- Shows the chain wheel of a baler's cross drive in 1:16, seen when the drive guard is off. It also spaces a belt pulley from the wall behind it. No chain runs on it.
- Datum: the cross shaft's axis, at the outer face of the feeder's end wall.
- Shaft: 2.5 mm steel, knurled from 0.5 mm outward.
- The pulley is 9.2 mm across. Its inner face must rest against this part, 4.7 mm from the wall.
- The part turns with the shaft and mustn't rub on the wall. The shaft can move 0.2 mm inward.
- The guard's inside is 7.1 mm from the axis, from 2.3 mm off the wall outward.
- Indoors, unoiled; 10,000 a year.

One small zinc die casting serves as both wheel and spacer, which saves a loose collar. It is painted like its surroundings.

The toothed disc is 1.4 mm thick, with 24 pointed teeth 1.1 mm high. Nothing meshes with them, so they have straight flanks. At 13.4 mm across the tips, the wheel clears the guard by 0.4 mm.

The disc lies against the pulley, and a 5.4 mm hub reaches back toward the wall. Disc and hub together are 4.3 mm long, so 0.4 mm is left at the wall. The shaft's 0.2 mm of end movement can't close that gap.

The outer face is flat, so the die parts there and the pulley gets a square seat. The bore is drilled 2.45 mm through the full length, for a press on the 2.5 mm knurl.

CAD program (FreeCAD, mm):

```python
"""Sprocket, drawn on the shaft's axis from its outer face, where the pulley rests. Z runs inward; the end wall is at z = 4.7."""

import FreeCAD as App
import Part
from FreeCAD import Vector
from math import cos, radians, sin

SHAFT_SEAT = 2.45


def polar(r, angle):
    return Vector(r * cos(radians(angle)), r * sin(radians(angle)), 0)


def star(tip, root, count):
    """A wheel with pointed teeth."""
    step = 360 / count
    return [polar(r, (k + part) * step) for k in range(count) for r, part in ((root, -0.4), (tip, -0.09), (tip, 0.09), (root, 0.4))]


SPROCKET_HUB = 4.3

points = star(6.7, 5.6, 24)
wheel = Part.Face(Part.makePolygon(points + points[:1])).extrude(Vector(0, 0, 1.4))
hub = Part.makeCylinder(5.4 / 2, SPROCKET_HUB - 1.4, Vector(0, 0, 1.4))
bore = Part.makeCylinder(SHAFT_SEAT / 2, SPROCKET_HUB + 2, Vector(0, 0, -1))

result = wheel.fuse(hub).cut(bore)
Part.show(result)
```
